A serving robot carries its load far out in front and needs at least 3.8 kg of ballast low at the back. The ballast lies on the 5 mm chassis plate and also carries the battery box, whose floor must sit 15 mm above that plate to line up with a hatch.

Take the middle of the box's screw pattern as datum. Four M5 screws on 90 x 116 mm (across x along) pass down from the box into threads in the chassis plate. Four M6 caster screws end level with the plate's top, 107.5 mm to each side, at 6.5 and 51.5 mm behind the datum; their tips must not lift the ballast.

Pillars limit the width to 127 mm each side. Battery straps pass 78 mm behind the datum and 112 mm ahead of it. The battery weighs 9.5 kg. We build 200 robots a year.

The box fixes the height at 15 mm, so the mass must come from area and density. A plate of 244 x 154 mm in S235 weighs 4.3 kg; the same plate in aluminium would weigh about 1.5 kg. It stays 5 mm clear of the pillars and 1 mm clear of the straps at its rear edge.

The outline is laser cut with 20 mm corners. The holes are drilled in a jig, because 5.5 mm is small for a laser in plate this thick. Four of them let the box's screws through to the chassis, so the ballast needs no fixing of its own. Four more, 9 mm wide, clear the tips of the caster screws if one stands slightly high. Powder coating keeps off rust.

The model, in CadQuery:

```python
"""Counterweight. It balances the tray's load, and carries the battery at the height of the hatch's sill."""

import cadquery as cq

CLEAR = {3: 3.4, 4: 4.5, 5: 5.5, 6: 6.6, 8: 9}
REAR_CASTER = (130, 206)
CASTER_HOLES = 45
COUNTERWEIGHT, COUNTERWEIGHT_T, COUNTERWEIGHT_Y = (244, 154, 20), 15, 177
BOX_PITCH = (90, 116)


def both(*points):
    """Each point and its mirror image."""
    return [(side * x, *rest) for side in (1, -1) for x, *rest in points]


def four(pitch, x=0, y=0):
    return [(x + i * pitch[0] / 2, y + j * pitch[1] / 2) for i in (1, -1) for j in (1, -1)]


CASTER_SCREWS = both(*four((CASTER_HOLES, CASTER_HOLES), *REAR_CASTER))
COUNTERWEIGHT_HOLES = {CLEAR[5]: four(BOX_PITCH), CLEAR[8]: [(x, y - COUNTERWEIGHT_Y) for x, y in CASTER_SCREWS if abs(x) < COUNTERWEIGHT[0] / 2]}  # the larger clear the tips of the casters' screws

width, height, radius = COUNTERWEIGHT
result = (
    cq.Workplane("XY")
    .box(width, height, COUNTERWEIGHT_T, centered=(True, True, False))
    .edges("|Z")
    .fillet(radius)
)
for d, points in COUNTERWEIGHT_HOLES.items():
    result = result.faces(">Z").workplane(origin=(0, 0, 0)).pushPoints(points).hole(d)
```
